Fingers push this part sideways to free a drawer, then pull the drawer by it; it sits at both ends of the front, 8,000 a year. It slides in a 22 × 14.4 mm window in coated 1.2 mm sheet, where a spring of 4.5 mm diameter, 9 mm long at rest, sits on a tongue at the window's inner end and pushes outward with 3.1 N, rising by 1.55 N/mm. Measured from the window's outer end and the sheet's front, a fixed plate 2 mm thick begins 9 mm outward and has an opening 13 mm high, from 10 to 16.6 mm back, which must hold the drawer against 50 N at each end, half of its 100 N, yet let it latch by itself when pushed shut with under 10 N at each end.

It slides dry on powder coat and snaps in once, so it is moulded in acetal. The shoe is 18 mm long in the 22 mm window, which gives a 4 mm stroke. The bolt reaches 11 mm out, right through the fixed plate, and drawn in it clears that plate by 2 mm.

The bolt's front is flat and holds the pull: 50 N at 9.5 mm is about 8.3 MPa in its cored section. The rear is a ramp at 25° to the travel. Yielding 2 mm against 6.2 N takes 6.2 × tan(25° + 17°) ≈ 5.6 N at a friction of 0.3, before guide friction.

Two barbed tongues keep it in the window. They stand beside the bolt's post, so the ramp's push doesn't cock the latch. The 28 × 20 mm face covers the window at both ends of the stroke and carries a grip 16 mm high and 5 mm proud. A ramp inside leads the spring onto its seat. The shape is symmetrical in height, so one mould serves both ends.

The model, in FreeCAD:

```python
"""Latch. The right latch; turned over, it is the left one.

x runs outward from the window's outer end, and y backward from the back of the latch's face, 0.2 in front of the sheet's front.
"""

import math
import FreeCAD as App
import Part
from FreeCAD import Vector

T = 1.2
COAT = 0.2  # room for the powder coat between two faces
WINDOW_L = 22
WINDOW_H = 14.4
LATCH_IN, LATCH_OUT, LATCH_H, LATCH_T = 23.5, 4.5, 20, 3
GRIP_X, GRIP_W, GRIP_H, GRIP_OUT = -4.5, 7, 16, 5
STROKE = 4
SHOE_L, SHOE_H, SHOE_WALL, POST_T, POST_L = WINDOW_L - STROKE, WINDOW_H - 0.4, 1.2, 1.8, 10.7
HOLLOW_Y, HOLLOW_L = -1.6, WINDOW_L + 0.3
BOLT_Y, BOLT_T, BOLT_L, BOLT_H, BOLT_TIP, BOLT_RAMP = 10.8, 6.2, 11, 10, 0.8, 25  # the ramp's angle is to the drawer's travel
SPRING_D = 4.5
SPRING_L = 9
SHOE_DEEP, SHOE_ROOT, TONGUE_W, SNAP_SLOT, BARB = 9, 7.5, 6, 1, 0.8  # the snap tongues stand next to the post, so that the ramp doesn't cock the latch
SEAT_Y, SEAT_RAMP, SEAT_TIP = 3.2, 2.5, 7.5  # the spring's seat, and the ramp that leads the spring onto it
DRAFT = 0.7

ORIGIN = Vector(0, 0, 0)
X, Y, Z = Vector(1, 0, 0), Vector(0, 1, 0), Vector(0, 0, 1)


def prism(points, along):
    """The closed outline through the points, extruded."""
    return Part.Face(Part.makePolygon(points + points[:1])).extrude(along)


def flat(outline, high):
    """An outline in x and y, extruded to half the height both up and down."""
    return prism([Vector(x, y, -high / 2) for x, y in outline], Vector(0, 0, high))


def tapered(wide, high, long, taper):
    """A block that runs from the origin to the front and narrows by the taper's angle."""
    x, z = wide / 2, high / 2
    inset = long * math.tan(math.radians(taper))
    return Part.makeWedge(inset - x, -long, inset - z, -z, -x, x - inset, 0, z - inset, z, x)


def rounded(wide, high, r, long, taper):
    """A tapered block with rounded corners."""
    x, z = wide / 2, high / 2
    a, b = x - r, z - r
    inset = long * math.tan(math.radians(taper))
    upright = Part.makeWedge(-a, -long, inset - z, -z, -a, a, 0, z - inset, z, a)
    level = Part.makeWedge(inset - x, -long, -b, -b, -x, x - inset, 0, b, b, x)
    corner = Part.makeCone(r, r - inset, long, ORIGIN, Z, 90).rotated(ORIGIN, X, 90)
    corners = [
        corner.rotated(ORIGIN, Y, angle).translated(Vector(cx, 0, cz))
        for cx, cz, angle in ((a, b, 0), (a, -b, 90), (-a, -b, 180), (-a, b, 270))
    ]
    return upright.multiFuse([level] + corners).removeSplitter()


def snap_tongues(part, x, wide, high, root):
    """Frees a barbed tongue in the upper and the lower wall of a box that passes through the front plate."""
    catch = T + 2 * COAT
    inner, outer = wide / 2, wide / 2 + SNAP_SLOT
    slot = flat([
        (x - outer, 0), (x + outer, 0), (x + outer, root), (x + inner, root),
        (x + inner, catch), (x - inner, catch), (x - inner, root), (x - outer, root),
    ], high)
    profile = [(catch, high / 2), (catch + 4, high / 2), (catch + 0.5, high / 2 + BARB), (catch, high / 2 + BARB)]
    barb = prism([Vector(x - wide / 2, y, z) for y, z in profile], Vector(wide, 0, 0))
    return part.cut(slot).fuse(barb).fuse(barb.mirror(ORIGIN, Z))


def latch_hollow(deep):
    """The inside of the latch's shoe, where the spring lies."""
    long = deep - HOLLOW_Y
    wider = 2 * long * math.tan(math.radians(DRAFT))
    hollow = tapered(HOLLOW_L - POST_T + wider, SHOE_H - 2 * SHOE_WALL - 0.2 + wider, long, DRAFT)
    return hollow.translated(Vector(-(HOLLOW_L + POST_T) / 2, deep, 0))


deep, ramp, seat = BOLT_Y + BOLT_T, (BOLT_T - BOLT_TIP) * math.tan(math.radians(BOLT_RAMP)), SPRING_L - WINDOW_L

# face
latch = rounded(LATCH_IN + LATCH_OUT, LATCH_H, 1, LATCH_T, 2).translated(Vector((LATCH_OUT - LATCH_IN) / 2, 0, 0))

# finger grip
grip = rounded(GRIP_W, GRIP_H, 1.2, GRIP_OUT, 2).translated(Vector(GRIP_X, -LATCH_T, 0))
latch = latch.fuse(grip).removeSplitter()
edges = [
    e for e in latch.Edges
    if e.CenterOfMass.y < -LATCH_T + 0.01 and abs(e.Vertexes[0].Point.y - e.Vertexes[-1].Point.y) < 0.01
]
latch = latch.makeFillet(0.6, edges)

# shoe that slides in the window, and the bolt's post
shoe = flat(
    [(0, 0), (0, deep), (4 - POST_L, deep), (-POST_L, deep - 4), (-POST_L, SHOE_DEEP), (-SHOE_L, SHOE_DEEP), (-SHOE_L, 0)],
    SHOE_H,
)

# bolt, with a ramp that lets the drawer slam shut
bolt = flat(
    [(0, BOLT_Y), (BOLT_L, BOLT_Y), (BOLT_L, BOLT_Y + BOLT_TIP), (BOLT_L - ramp, deep), (0, deep)],
    BOLT_H,
)

# the bolt is cored out to a web
middle = Vector(4, BOLT_Y + BOLT_T / 2, 0)
pocket = rounded(7, BOLT_T - 3, 1, BOLT_H / 2 - 1, 1).rotated(ORIGIN, X, -90)
pocket = pocket.translated(middle - Vector(0, 0, BOLT_H / 2))
bolt = bolt.cut(pocket).cut(pocket.rotated(middle, X, 180))
latch = latch.fuse(shoe).fuse(bolt).removeSplitter()
latch = latch.cut(latch_hollow(deep))

# the grip is cored out
core = tapered(GRIP_W - 3.4, GRIP_H - 5.4, GRIP_OUT - 0.2, 2).translated(Vector(GRIP_X, HOLLOW_Y, 0))
latch = latch.cut(core)
latch = snap_tongues(latch, -POST_T - SNAP_SLOT - TONGUE_W / 2, TONGUE_W, SHOE_H, SHOE_ROOT)

# the spring's seat
for long, wide in ((1.4, SPRING_D + 2), (SEAT_RAMP + 1, 1.6)):
    rib = tapered(long, wide, SEAT_Y - HOLLOW_Y, 0.5).rotated(ORIGIN, Z, 180)
    latch = latch.fuse(rib.translated(Vector(seat + long / 2, HOLLOW_Y, 0)))

# and its ramp
sections = []
for y, start, long, wide in ((SEAT_Y, 0.1, SEAT_RAMP + 0.8, 1.4), (SEAT_TIP, SEAT_RAMP, 0.8, 1.2)):
    x = seat + start
    sections.append(Part.makePolygon([
        Vector(x, y, -wide / 2), Vector(x, y, wide / 2),
        Vector(x + long, y, wide / 2), Vector(x + long, y, -wide / 2),
        Vector(x, y, -wide / 2),
    ]))
seat_ramp = Part.makeLoft(sections, True, True)
latch = latch.fuse(seat_ramp).removeSplitter()

result = latch
Part.show(result)
```
